This rod takes the crank's motion to one leg of a walking sculpture. It runs from the crank pin, past a rocker joint, to a second bar that continues to the knee.

Requirements, measured along the rod from the crank pin's axis:
- At 0: a pressed-in flanged bush, 14 mm outside and 7 mm long over its flange of 20 x 1 mm, with a rounded corner under the flange. The flange lies on the face toward the sculpture's plate.
- At 383 mm: an M8 bolt clamps a 20 mm steel collar against the rod.
- At 498 mm: the centreline of the second bar, 31.75 x 4.76 mm aluminium, crosses at 18 degrees. Seen on the face with the bush's flange, it turns anticlockwise from the rod on its way to the knee, which sets the rod's hand. It lies against either face, depending on the leg, and the joint must be rigid.
- The drive can push with 85 N at the crank pin, square to the rod.
- Two a year are needed with this hand.

At two pieces a year, sawn flat bar suits the job. I take aluminium of 31.75 x 4.76 mm to match the second bar.

The bending moment is largest at the 383 mm joint, where the 8.2 mm bolt hole weakens the bar: 85 N x 383 mm / 786 mm³ = 41 MPa, far below yield.

The bush seat is 14 mm, reamed, and chamfered 1 mm on the flange's face only, to clear the rounded corner. That leaves 3.76 mm of land to grip the bush. A chamfer on both faces would leave 2.76 mm.

Because the bars meet at only 18 degrees, the lap is long. Its end is milled to a scarf along the second bar's edge, and the last 6 mm of the thin point is cut off. Three rivet holes of 5.1 mm follow the lap's long diagonal at 51 mm pitch, so the outer rivets resist bending over 102 mm. They are open on both faces, so the second bar can go on either.

The part in CadQuery (millimetres):

```python
"""Inner rod."""

from math import cos, radians, sin, tan
import cadquery as cq

PIN_TO_ELBOW = 383
ELBOW_TO_LAP = 115
ROD_BEND = 18
BAR_W = 31.75
BAR_END = 18
BAR_T = 4.76
RIVET_HOLE = 5.1
ROD_RIVETS = 51
SCARF_TIP = 6  # taken off the point of a rod bar
BOLT_HOLE = 8.2
BUSH_D = 14
BUSH_FLANGE_T = 1


def polar(start, length, angle):
    return (start[0] + length * cos(radians(angle)), start[1] + length * sin(radians(angle)))


def rivets(length, bend, pitch):
    return [polar((length, 0), k * pitch, bend / 2) for k in (-1, 0, 1)]


def lap_corners(length, bend):
    """x of the heel and of the point of a lapped end, which is cut flush with the other bar's outer edge."""
    heel = length + BAR_W / 2 * tan(radians(bend / 2))
    return heel, heel + BAR_W / tan(radians(bend))


length = PIN_TO_ELBOW + ELBOW_TO_LAP
heel, point = lap_corners(length, ROD_BEND)
tip = point - SCARF_TIP

result = (
    cq.Workplane("XY")
    .polyline([
        (-BAR_END, -BAR_W / 2),
        (heel, -BAR_W / 2),
        (tip, BAR_W / 2 - SCARF_TIP * tan(radians(ROD_BEND))),
        (tip, BAR_W / 2),
        (-BAR_END, BAR_W / 2),
    ])
    .close()
    .extrude(BAR_T / 2, both=True)
    .faces(">Z").workplane(origin=(0, 0, 0))
    .pushPoints(rivets(length, ROD_BEND, ROD_RIVETS))
    .hole(RIVET_HOLE)
    .faces(">Z").workplane(origin=(0, 0, 0))
    .pushPoints([(PIN_TO_ELBOW, 0)])
    .hole(BOLT_HOLE)
    # chamfered on the top face, where the bush's flange lies
    .faces(">Z").workplane(origin=(0, 0, 0))
    .pushPoints([(0, 0)])
    .cskHole(BUSH_D, BUSH_D + 2 * BUSH_FLANGE_T, 90)
)
```
